The unsteered middle wheels of a patrol robot hang from a bent steel carrier, and this part joins that carrier to the suspension beam. Take x outward from the wheel's vertical axis and z from the floor. The carrier's top face is at z 216, with four M6 screws on a 38 mm circle about the axis, two 5 mm dowels 19 mm fore and aft of it, and a 12 mm hole through the carrier on the axis itself. The beam's face is at x -77; four M8 bolts reach 12 mm past it, at z 237 and 263 and 22 mm fore and aft. A sheet cover, 74.6 mm wide inside and closed at x 37.3, slips over from above; its M4 screws enter both sides at x -50 and 20, z 281. Cable clips need an M4 thread at x -50, z 262 on each side. The wheel carries 24 kg and can slide sideways at a friction of 0.8. It works in rain. Make 120 a year.

Threads are needed on four faces, so this is a milled block: 6061-T6, 114 x 74 x 72 mm, done in three set-ups, from above, from below and from the beam's side, with the M4 side threads tapped in a jig.

Sliding sideways, the wheel puts about 188 × 0.25 + 235 × 0.085 = 67 N m on the beam's joint. With a 38 mm lever, two of the M8 bolts share it at about 900 N each. Their threads are 14 mm deep for 12 mm of bolt.

A pocket 84 x 58 mm and 46 mm deep takes out about 0.6 kg. It leaves 22 mm of wall at the bolts, so the drill's point stops 3 mm short of it, 26 mm of floor over the carrier and 8 mm elsewhere. A 12 mm hole through the floor drains the pocket.

The dowel holes are 4.98 mm, to hold the dowels by a press fit.

The part in build123d (millimetres):

```python
"""Leg block. Joins a middle wheel's carrier to the suspension beam."""

import math
from build123d import *

T8 = 7.94
PITCH = {3: 0.5, 4: 0.7, 5: 0.8, 6: 1, 8: 1.25, 10: 1.5, 16: 2}
DOWEL = (5, 14)
DOWEL_TIGHT = 4.98
SIDES = (-1, 1)
X = Vector(1, 0, 0)
Y = Vector(0, 1, 0)
CARRIER_Z = 208
CARRIER_PCD = 38
FLANGE_Z = CARRIER_Z + T8
BLOCK_IN = -77
BLOCK_OUT = 37
BLOCK_Y = 37
BLOCK_TOP = 288
BLOCK_R = 4
MOUNT_Z, MOUNT_BOLTS = 250, [(s * 22, t * 13) for s in SIDES for t in SIDES]
COVER_SCREW_U = (-50, 20)
COVER_SCREW_Z = 281
HOUSING_SCREW_Z = 262


def tan(degrees):
    return math.tan(math.radians(degrees))


def facing(at, normal, across=None):
    """A place whose z axis points along the normal."""
    return Plane(at, x_dir=across, z_dir=normal).location


def circle_of(d, count=4, start=45):
    """Points on a pitch circle."""
    turns = [math.radians(start + k * 360 / count) for k in range(count)]
    return [(d / 2 * math.cos(a), d / 2 * math.sin(a)) for a in turns]


def drill(d, places, depth, above=0.0):
    """Holes that run from each place down its -z."""
    with Locations(*[p * Pos(0, 0, above) for p in places]):
        Cylinder(d / 2, depth + above, align=(Align.CENTER, Align.CENTER, Align.MAX), mode=Mode.SUBTRACT)


def tap_blind(d, places, depth):
    """Blind tapped holes: the thread, three pitches of core hole, and the drill's point."""
    core, floor = (d - PITCH[d]) / 2, depth + 3 * PITCH[d]
    hole = Solid.revolve(lathe_section([(0, 0), (d / 2, 0), (d / 2, -depth), (core, -depth), (core, -floor), (0, -floor - core / tan(70))]), 360, Axis.Z)
    add([p * hole for p in places], mode=Mode.SUBTRACT)


def chamfered(points):
    """An outline in which a corner (a, b, c) is chamfered by c."""
    out = []
    for before, (a, b, *c), after in zip([points[-1], *points], points, [*points[1:], points[0]]):
        for p in (before, after) if c else ():
            run = math.hypot(p[0] - a, p[1] - b)
            out.append((a + (p[0] - a) * c[0] / run, b + (p[1] - b) * c[0] / run))
        out += [] if c else [(a, b)]
    return out


def lathe_section(profile):
    """The half section of a round piece from its corners (radius, z[, chamfer])."""
    return Face(Wire.make_polygon([(r, 0, z) for r, z in chamfered(profile)]))


FLIP = Rot(180, 0, 0)
mount_holes = [facing((BLOCK_IN, y, MOUNT_Z + z), -X) for y, z in MOUNT_BOLTS]
cover_holes = [facing((u, s * BLOCK_Y, COVER_SCREW_Z), Y * s) for s in SIDES for u in COVER_SCREW_U]
housing_holes = [facing((COVER_SCREW_U[0], s * BLOCK_Y, HOUSING_SCREW_Z), Y * s) for s in SIDES]  # under the cover's rim, for an earth strap or a cable clip
carrier_holes = [Pos(*p, FLANGE_Z) * FLIP for p in circle_of(CARRIER_PCD)]
carrier_dowels = [Pos(*p, FLANGE_Z) * FLIP for p in circle_of(CARRIER_PCD, 2, 90)]  # fore and aft of the axis
BLOCK = (BLOCK_OUT - BLOCK_IN, 2 * BLOCK_Y)
BLOCK_MIDDLE = ((BLOCK_IN + BLOCK_OUT) / 2, 0)
LEG_POCKET, LEG_POCKET_AT, LEG_POCKET_FLOOR = (84, 58, 9), (-13, 0), 242

with BuildPart() as block:
    with BuildSketch(Plane.XY.offset(FLANGE_Z)), Locations(BLOCK_MIDDLE):
        RectangleRounded(*BLOCK, BLOCK_R)
    extrude(amount=BLOCK_TOP - FLANGE_Z)
    with BuildSketch(Plane.XY.offset(BLOCK_TOP)), Locations(LEG_POCKET_AT):
        RectangleRounded(*LEG_POCKET)
    extrude(amount=LEG_POCKET_FLOOR - BLOCK_TOP, mode=Mode.SUBTRACT)
    tap_blind(6, carrier_holes, 14)
    drill(DOWEL_TIGHT, carrier_dowels, DOWEL[1] / 2 + 0.5)
    tap_blind(8, mount_holes, 14)
    drill(4, cover_holes + housing_holes, 12)
    drill(12, [Pos(0, 0, FLANGE_Z) * FLIP], LEG_POCKET_FLOOR - FLANGE_Z)

result = block.part
```
